Above acid baths, upright guide rails of square steel tube end open at the top, where drips and fumes would get in and rust them from inside. Design the closure. The tube is 50.8 mm square with a 3 mm wall and 6 mm outside corner radii; its end is sawn square. The closure carries no load, but it has to stay on for the machine's life at up to 60 °C, and must not stand out past the tube's faces. 96 a year.

A flat plate laid on the sawn end and welded all round closes that end for good; a pushed-in plug could work loose and would leave a gap. The plate is S235, which welds readily to structural steel tube and takes the same paint.

It is 48.8 mm square, 1 mm smaller than the tube on every side. That leaves a ledge for a small fillet weld, so the seam need not stand out past the tube's faces. The plate still covers 2 mm of the 3 mm wall. Its 5 mm corners follow the tube's 6 mm radius and keep the ledge even all the way round.

With no load to carry, 3 mm is enough; it matches the wall, so both edges melt alike. The plate is laser-cut, with no hole and no bend.

CAD program (CadQuery, mm):

```python
"""Rail cap."""

import cadquery as cq

T3 = 3.04
HEAVY = 50.8
THIN = 3

width = HEAVY
wall = THIN

result = (
    cq.Workplane("XY")
    .rect(width - 2, width - 2)
    .extrude(T3)
    .edges("|Z")
    .fillet(2 * wall - 1)
)
```
